Please design a small air gripper's housing, which is also its cylinder. Heights are from the bracket's face.

- Bracket: M6 x 1 hole, 10 mm through, tightened to 4 N m.
- Piston: 9.96 mm across with two O-rings. Its foot stops at 11 mm and rises 2.43 mm. A 5.7 mm magnet holder hangs 6.4 mm below it.
- Plug: 10.92 mm across with one O-ring, from 28 to 30.9 mm, under an 11 x 1 circlip.
- Two jaws, 4 mm thick, on hardened pins of 3 x 13.8 mm at 25 mm height, 11 mm either side. Their arms reach inwards to the piston at 19.25 mm and swing 18 degrees.
- Two M3 air fittings at the back, with 3 mm studs.
- Two 4 mm C-slot switches, 10 mm long, beside the magnet.
- A flush 0.1 mm label in front.

Air is at 8 bar. A hand may load a pin with 230 N. Keep within 18 mm thickness. Dry rooms; 1,000 a year.

Stud, cylinder and jaw slots have to stay in line, so I cut them from one bar of aluminium 7075-T6: turned and bored, then milled and hard anodised. At 4 N m the stud's 4.7 mm relief carries about 260 MPa with the twist, half of the alloy's yield.

The bore is cut to 10.03 mm, and the coat closes it to 10. It widens to 10.5 mm at the windows and at the upper air hole, over 30 degree ramps, so the O-rings go in uncut. Below the floor it narrows to 7 mm. That clears the magnet holder and leaves 2.9 mm of wall to each switch groove.

The slots are cut 4.08 mm wide, which leaves the jaws 0.05 mm of play after coating. Pin holes are 2.98 mm in the back cheek, to hold, and 2.99 mm in the front, so that pressing doesn't pinch the jaw. The 15 mm thickness leaves 1.9 mm of wall between the 11 mm mouth and the label's recess.

The part in CadQuery (millimetres):

```python
"""Body. Z starts at the stud's tip; the bracket's face, from which the brief's heights count, is at BASE_Z, 9.5 mm up."""

from math import cos, radians, sin, tan
import cadquery as cq

STUD_D = 6
STUD_LENGTH = 9.5
STUD_CHAMFER = 0.7
RELIEF_D, RELIEF_WIDTH, RELIEF_RADIUS, RELIEF_ANGLE = 4.7, 1.5, 0.6, 30  # thread relief with the radius and flank of DIN 76
STEM_D, STEM_LENGTH, STEM_FILLET, BASE_CHAMFER = 21, 15, 1, 0.2
BAR_D, WIDTH, THICKNESS, HEAD_HEIGHT = 32, 28, 15, 18
TOP_WIDTH, SHOULDER_ANGLE, EDGE_CHAMFER = 13.5, 30, 0.4
ANODISE = 0.03  # the hard coat closes each bore and slot by its thickness; only threads and pin holes are masked
RELIEF_FLANK = (STUD_D - RELIEF_D) / 2 / tan(radians(RELIEF_ANGLE))
BASE_Z = STUD_LENGTH
HEAD_Z = BASE_Z + STEM_LENGTH
TOP_Z = HEAD_Z + HEAD_HEIGHT
SHOULDER_Z = TOP_Z - (WIDTH - TOP_WIDTH) / 2 * tan(radians(SHOULDER_ANGLE))
M3_D, M3_PITCH, M3_CORE, M3_CHAMFER = 3, 0.5, 2.5, 0.25  # ISO 261
LEAD_IN, EDGE_BREAK, DRILL_POINT = 0.3, 0.2, 118
PIVOT_X, PIVOT_Z = 11, TOP_Z - 8
PIN_D = 3
PIN_HOLE_D = PIN_D - 0.01  # front cheek: a light fit, so that pressing doesn't close the slot on the jaw
PIN_SEAT_D = PIN_D - 0.02  # back cheek, which lies on the anvil: ISO 286 R7, the press fit that retains the pin
JAW_THICKNESS = 4
ARM_DROP = 5.75
NOSE_Z = PIVOT_Z - ARM_DROP
SLOT_WIDTH, SLOT_FLOOR_X = JAW_THICKNESS + 0.05 + ANODISE, 6.3
WINDOW_Z, WINDOW_HEIGHT, WINDOW_RADIUS, WINDOW_INNER_X = NOSE_Z + 0.4, 5.3, 1, 4.6
SENSOR_X, SENSOR_D, SENSOR_MOUTH = 8.5, 4.2, 3.2
LEDGE_X = 7.6  # the window's sill stands out over the groove, and stops a switch short of the jaw
SLOT_STEPS = [(LEDGE_X, HEAD_Z), (SLOT_FLOOR_X, WINDOW_Z)]  # each floor, and the centre of its round end
CYLINDER_D, FLOOR_Z = 10, BASE_Z + 11
BORE_D = CYLINDER_D + ANODISE  # fine-bored oversize, so that it is 10 H7 with its coat
MOUTH_D, MOUTH_CHAMFER = 11, 0.5
CLIP_GROOVE_D, CLIP_GROOVE_WIDTH, CLIP_LAND = 11.4, 1.1, 1.1  # groove to DIN 472 for a bore of 11
SEAT_Z, RAMP_ANGLE = TOP_Z - 4.85, 30  # the cone that stops the plug on its way in, and the slope of all ramps
GALLERY_D, GALLERY_Z = 10.5, TOP_Z - 6.2  # the bore is wider at orifice and windows, so the seals go in unharmed
SUMP_D, SUMP_Z = 7, BASE_Z + 3  # room for the magnet under the floor
CLIP_GROOVE_Z = TOP_Z - CLIP_LAND - CLIP_GROOVE_WIDTH
WINDOW_BOTTOM_Z, WINDOW_TOP_Z = WINDOW_Z - WINDOW_HEIGHT / 2, WINDOW_Z + WINDOW_HEIGHT / 2
RAMP = (GALLERY_D - BORE_D) / 2 / tan(radians(RAMP_ANGLE))
CLIP_RAMP = (CLIP_GROOVE_D - MOUTH_D) / 2 / tan(radians(RAMP_ANGLE))  # leads the plug's seal past the groove
SEAT_LENGTH = (MOUTH_D - GALLERY_D) / 2 / tan(radians(RAMP_ANGLE))
OPEN_PORT = (0, BASE_Z + 5)  # tapped right through into the sump
CLOSE_PORT, PORT_THREAD = (-6.3, TOP_Z - 5.7), 3.2  # blind and flat-bottomed; the full thread takes a stud of 3
TAP_LEAD, CHIP_ROOM = 1.5 * M3_PITCH, 1.5 * M3_PITCH  # bottoming tap, DIN 2197 form E
CLOSE_TAP_DEPTH = PORT_THREAD + TAP_LEAD
CLOSE_PORT_DEPTH = CLOSE_TAP_DEPTH + CHIP_ROOM
ORIFICE_D, ORIFICE_ANGLE, ORIFICE_OFFSET, ORIFICE_DEPTH = 1, 20, 0.65, 7
ORIFICE_START = (CLOSE_PORT[0] - ORIFICE_OFFSET, THICKNESS / 2, CLOSE_PORT[1])
ORIFICE_WAY = (sin(radians(ORIFICE_ANGLE)), -cos(radians(ORIFICE_ANGLE)), 0)
LABEL_THICKNESS = 0.1
FIELD_WIDTH, FIELD_LENGTH, FIELD_RADIUS, FIELD_Z = 14, 30, 2, BASE_Z + 16.8
SIDES = (1, -1)


def radial(*points):
    """(diameter, z) points as the corners of a half section."""
    return [(d / 2, z) for d, z in points]


def drill_point(d):
    """The length of a twist drill's point."""
    return d / 2 / tan(radians(DRILL_POINT / 2))


def drilled(start, way, d, depth, flat=False):
    """What a twist drill takes away, with its point, or a flat-bottom drill."""
    hole = (
        cq.Workplane("XZ")
        .polyline(radial((0, 0), (d, 0), (d, depth), (0, depth if flat else depth + drill_point(d))))
        .close()
        .revolve()
    )
    return hole.val().moved(cq.Location(cq.Plane(origin=start, normal=way)))


def on_face(y, point):
    """A workplane at the place (x, z) on the face at y, looking out of it."""
    x, z = point
    return cq.Workplane(cq.Plane(origin=(x, y, z), xDir=(1, 0, 0), normal=(0, y, 0)))


# Turned blank: stud, stem and head
body = (
    cq.Workplane("XZ")
    .lineTo(STUD_D / 2 - STUD_CHAMFER, 0)
    .lineTo(STUD_D / 2, STUD_CHAMFER)
    .lineTo(STUD_D / 2, BASE_Z - RELIEF_WIDTH - RELIEF_FLANK)
    .lineTo(RELIEF_D / 2, BASE_Z - RELIEF_WIDTH)
    .lineTo(RELIEF_D / 2, BASE_Z - RELIEF_RADIUS)
    .tangentArcPoint((RELIEF_RADIUS, RELIEF_RADIUS))
    .lineTo(STEM_D / 2 - BASE_CHAMFER, BASE_Z)
    .lineTo(STEM_D / 2, BASE_Z + BASE_CHAMFER)
    .lineTo(STEM_D / 2, HEAD_Z - STEM_FILLET)
    .tangentArcPoint((STEM_FILLET, STEM_FILLET))
    .lineTo(BAR_D / 2, HEAD_Z)
    .lineTo(BAR_D / 2, TOP_Z)
    .lineTo(0, TOP_Z)
    .close()
    .revolve()
)

# Flats, sides and shoulders
outline = (
    cq.Workplane("XZ")
    .polyline([
        (-WIDTH / 2, 0), (WIDTH / 2, 0), (WIDTH / 2, SHOULDER_Z), (TOP_WIDTH / 2, TOP_Z),
        (-TOP_WIDTH / 2, TOP_Z), (-WIDTH / 2, SHOULDER_Z)])
    .close()
    .extrude(THICKNESS / 2, both=True)
)
body = body.intersect(outline)
body = (
    body.faces("|Y")
    .edges()
    .filter(lambda e: e.Center().z > HEAD_Z + STEM_FILLET)
    .chamfer(EDGE_CHAMFER)
)

# Cylinder with its sump, its galleries, the plug's seat and the circlip's groove
cylinder = (
    cq.Workplane("XZ")
    .polyline(radial(
        (0, SUMP_Z), (SUMP_D, SUMP_Z), (SUMP_D, FLOOR_Z), (BORE_D, FLOOR_Z),
        (BORE_D, WINDOW_BOTTOM_Z - RAMP), (GALLERY_D, WINDOW_BOTTOM_Z), (GALLERY_D, WINDOW_TOP_Z), (BORE_D, WINDOW_TOP_Z + RAMP),
        (BORE_D, GALLERY_Z - RAMP), (GALLERY_D, GALLERY_Z), (GALLERY_D, SEAT_Z - SEAT_LENGTH), (MOUTH_D, SEAT_Z),
        (MOUTH_D, CLIP_GROOVE_Z - CLIP_RAMP), (CLIP_GROOVE_D, CLIP_GROOVE_Z),
        (CLIP_GROOVE_D, TOP_Z - CLIP_LAND), (MOUTH_D, TOP_Z - CLIP_LAND),
        (MOUTH_D, TOP_Z - MOUTH_CHAMFER), (MOUTH_D + 2 * MOUTH_CHAMFER, TOP_Z), (0, TOP_Z)))
    .close()
    .revolve()
)
body = body.cut(cylinder)

for side in SIDES:
    across = cq.Workplane(cq.Plane(origin=(0, 0, 0), xDir=(0, side, 0), normal=(side, 0, 0)))
    # Jaw slot: its outer part runs out round into the stem, its inner part ends in the window
    for floor, end in SLOT_STEPS:
        body = body.cut(
            across.workplane(offset=floor)
            .moveTo(0, TOP_Z)
            .slot2D(2 * (TOP_Z - end) + SLOT_WIDTH, SLOT_WIDTH, 90)
            .extrude(WIDTH / 2)
        )
    # Window for the jaw's arm, whose sill is the ledge
    body = body.cut(
        across.workplane(offset=WINDOW_INNER_X)
        .moveTo(0, WINDOW_Z)
        .rect(SLOT_WIDTH, WINDOW_HEIGHT)
        .extrude(LEDGE_X - WINDOW_INNER_X)
        .edges("|X")
        .fillet(WINDOW_RADIUS)
    )
    # Sensor groove and its mouth
    body = body.cut(drilled((side * SENSOR_X, 0, BASE_Z), (0, 0, 1), SENSOR_D, STEM_LENGTH))
    body = body.cut(
        across.workplane(offset=SENSOR_X)
        .moveTo(0, BASE_Z + STEM_LENGTH / 2)
        .rect(SENSOR_MOUTH, STEM_LENGTH)
        .extrude(WIDTH / 2)
    )
body = (
    body.faces("<X or >X")
    .edges("|Z")
    .filter(lambda e: abs(e.Center().y) < SLOT_WIDTH)
    .chamfer(LEAD_IN)
)

# Pin holes, in line through both cheeks
for side, d in zip(SIDES, (PIN_SEAT_D, PIN_HOLE_D)):
    for x in (PIVOT_X, -PIVOT_X):
        body = body.copyWorkplane(on_face(side * THICKNESS / 2, (x, PIVOT_Z))).cskHole(
            d, PIN_HOLE_D + 2 * EDGE_BREAK, 90, THICKNESS / 2)

# Air ports, and the orifice from the closing port to the gallery under the plug
for port, depth in ((OPEN_PORT, THICKNESS / 2), (CLOSE_PORT, CLOSE_TAP_DEPTH)):
    body = body.copyWorkplane(on_face(THICKNESS / 2, port)).cskHole(M3_D, M3_D + 2 * M3_CHAMFER, 90, depth)
body = body.cut(drilled((CLOSE_PORT[0], THICKNESS / 2, CLOSE_PORT[1]), (0, -1, 0), M3_CORE, CLOSE_PORT_DEPTH, flat=True))
body = body.cut(drilled(ORIFICE_START, ORIFICE_WAY, ORIFICE_D, ORIFICE_DEPTH))

# Label field
body = body.cut(
    cq.Workplane("XZ", origin=(0, -THICKNESS / 2, FIELD_Z))
    .rect(FIELD_WIDTH, FIELD_LENGTH)
    .extrude(-LABEL_THICKNESS)
    .edges("|Y")
    .fillet(FIELD_RADIUS)
)

result = body
```
